People see this part first when the robot raises its left arm: the front of the shoulder. It is fixed to the arm's metal hanger and also holds the rear cover.

All sizes from the crossing of the fore-aft shoulder axis and the hanging arm's axis:
- The hanger's front face is 42.5 mm forward, 33 mm wide, and runs from 16.5 mm above to 106 mm below. It has M3 threads at ±13 mm sideways and ±13 mm in height, and one in the middle, 76 mm below. Screw heads are 5.7 mm across.
- Behind the hanger swings a carrier whose front is 26 mm forward. It passes inboard, overhead and slightly outboard, and dips to 34 mm below the axis inboard. It bears the upper drive, 72 mm across, on the fore-aft axis.
- A drive 72 mm across stands on the arm's axis, from 102 to 52 mm below.
- The rear cover meets this part on the sideways plane through the datum, and is held by two 2.9 mm tapping screws at ±27 mm, 47 mm below.
- 50 a year.

The cover hangs on the hanger's five threads. Bosses 10 mm across reach from the hanger's face to the skin. Each has a 3 mm floor for the screw to clamp and a 6.5 mm well that sinks the head below the skin, though it still shows from in front.

For the rear cover there are two 8 mm posts that end on the joint plane, with 2.3 mm pilot holes 12 mm deep. The tapping screws cut their own thread in the PA12, so no inserts are needed.

Above the lower drive the sides are cut away as far as 30 mm forward, which clears the carrier by 4 mm. Inboard the cut goes down to 40 mm below the axis, past the carrier's lowest corner.

The shell is a smooth 1.8 mm wall, printed from powder and painted. A panel line, 1 mm wide and 0.6 mm deep, runs down its middle.

CAD program (CadQuery, mm):

```python
"""Left shoulder front cover."""

import math
import cadquery as cq


def pairs(*spots):
    """Each spot and its mirror image."""
    return [(side * x, y) for x, y in spots for side in (1, -1)]


CLEAR = {2.5: 2.9, 3: 3.4, 4: 4.5, 5: 5.5, 6: 6.6}
TAPPING_PILOT = 2.3
WALL = 1.8  # printed shells
SEAM, LINE = 0.6, (1, 0.6)  # the gap between shells; width and depth of a panel line
BOSS_D, BOSS_WELL, BOSS_FLOOR = 10, 6.5, 3  # a shell's screw boss
HANGER_Y = -42.5
DELTOID_ROWS = [(-113, -40, 41, -46, 41, 2.5), (-80, -41, 44, -50, 46, 2.5), (-40, -42, 46, -54, 52, 2.6), (-15, -42, 46, -55, 53, 2.8), (44, -41, 45, -54, 52, 3)]
DELTOID_CROWN, DELTOID_CHEEK = 42, 30  # the front cheek, from the seam
DELTOID_SLOT = [(-1, -40, 6), (1, -22, 24)]  # side, lower end and corner radius
DELTOID_SCREWS, DELTOID_TIES = [*pairs((13, 13), (13, -13)), (0, -76)], pairs((27, -47))


def posts(y, spots, d, height):
    """Round posts that stand on the plane at y and point to the front."""
    return cq.Workplane("XZ", origin=(0, y, 0)).pushPoints(spots).circle(d / 2).extrude(height)


def section(z, x0, x1, y0, y1, n):
    """A closed curve at height z; n = 2 is an ellipse, 4 nearly a rounded square."""
    def full(v):
        return math.copysign(abs(v) ** (2 / n), v)

    fine = [cq.Vector((x0 + x1 + (x1 - x0) * full(math.sin(k * math.pi / 200))) / 2, (y0 + y1 + (y1 - y0) * full(math.cos(k * math.pi / 200))) / 2, z) for k in range(401)]
    run = [0]
    for a, b in zip(fine, fine[1:]):
        run.append(run[-1] + (b - a).Length)
    points = []
    for k in range(20):
        s = run[-1] * k / 20
        i = max(j for j in range(400) if run[j] <= s)
        points.append(fine[i] + (fine[i + 1] - fine[i]) * ((s - run[i]) / (run[i + 1] - run[i])))
    return cq.Wire.assembleEdges([cq.Edge.makeSpline(points, periodic=True, parameters=list(range(21)))])


def closed_end(row, depth):
    """Rows that close an end in a dome of that depth."""
    z, x0, x1, y0, y1, n = row
    x, y, rows = (x0 + x1) / 2, (y0 + y1) / 2, []
    for f in (0.12, 0.2, 0.3, 0.4, 0.5, 0.6, 0.7, 0.8, 0.87, 0.93, 0.97, 0.99, 1):
        rows.append((z + depth * (1 - math.sqrt(1 - f * f)), x + (x0 - x) * f, x + (x1 - x) * f, y + (y0 - y) * f, y + (y1 - y) * f, n))
    return rows


def even(rows, count):
    """Rows at even steps, on curves that pass through the given ones and never overshoot them."""
    steps = [math.hypot(b[0] - a[0], max(abs(v - u) for u, v in zip(a[1:5], b[1:5]))) for a, b in zip(rows, rows[1:])]
    rates = [[(v - u) / h for u, v in zip(a, b)] for a, b, h in zip(rows, rows[1:], steps)]
    slopes = [rates[0], *([2 * p * q / (p + q) if p * q > 0 else 0 for p, q in zip(a, b)] for a, b in zip(rates, rates[1:])), rates[-1]]
    out = []
    for i in range(count):
        s, k = i * sum(steps) / (count - 1), 0
        while k < len(steps) - 1 and s > steps[k]:
            s, k = s - steps[k], k + 1
        t, h = s / steps[k], steps[k]
        out.append([(1 + 2 * t) * (1 - t) ** 2 * a + t * (1 - t) ** 2 * h * p + t * t * (3 - 2 * t) * b + t * t * (t - 1) * h * q for a, b, p, q in zip(rows[k], rows[k + 1], slopes[k], slopes[k + 1])])
    return out


def deltoid_body(wall=0):
    """A smooth body lofted along z under a domed crown. With wall, the room inside it, which runs out of the lower end."""
    rows = DELTOID_ROWS
    if wall:
        near = [(rows[max(k - 1, 0)], rows[min(k + 1, len(rows) - 1)]) for k in range(len(rows))]
        rows = [(r[0], *(r[i] + wall * math.hypot(1, (b[i] - a[i]) / (b[0] - a[0])) * (1 if i % 2 else -1) for i in range(1, 5)), r[5]) for r, (a, b) in zip(rows, near)]
    first, *middle, last = rows
    first = (first[0] - (1 if wall else 0), *first[1:])
    last = (last[0] - wall, *last[1:])
    rows = [first, *middle, *reversed(closed_end(last, wall - DELTOID_CROWN))]
    return cq.Workplane(obj=cq.Solid.makeLoft([section(*row) for row in even(rows, 24)]))


# the front half of the shell
front = cq.Workplane("XZ", origin=(0, -SEAM / 2, 0)).rect(400, 400).extrude(200)
cover = deltoid_body().cut(deltoid_body(WALL)).intersect(front)

# the carrier swings in the slot between the cheeks
for side, low, corner in DELTOID_SLOT:
    slot = (
        cq.Workplane("YZ")
        .center(0, (70 + low) / 2)
        .rect(2 * DELTOID_CHEEK, 70 - low)
        .extrude(side * 60)
        .edges("|X and <Z")
        .fillet(corner)
    )
    cover = cover.cut(slot)

# panel line
cover = cover.cut(cq.Workplane("YZ").box(400, 400, LINE[0]).cut(deltoid_body(LINE[1])))

# ties to the rear half
skin = deltoid_body(WALL / 2)
cover = cover.union(posts(0, DELTOID_TIES, 8, 60).intersect(skin))
cover = cover.cut(posts(0, DELTOID_TIES, TAPPING_PILOT, 12))

# screw bosses from the hanger out to the skin, each with a well for the head
cover = cover.union(posts(HANGER_Y, DELTOID_SCREWS, BOSS_D, 110).intersect(skin))
cover = cover.cut(posts(HANGER_Y, DELTOID_SCREWS, CLEAR[3], BOSS_FLOOR))
cover = cover.cut(posts(HANGER_Y - BOSS_FLOOR, DELTOID_SCREWS, BOSS_WELL, 110))

result = cover
```
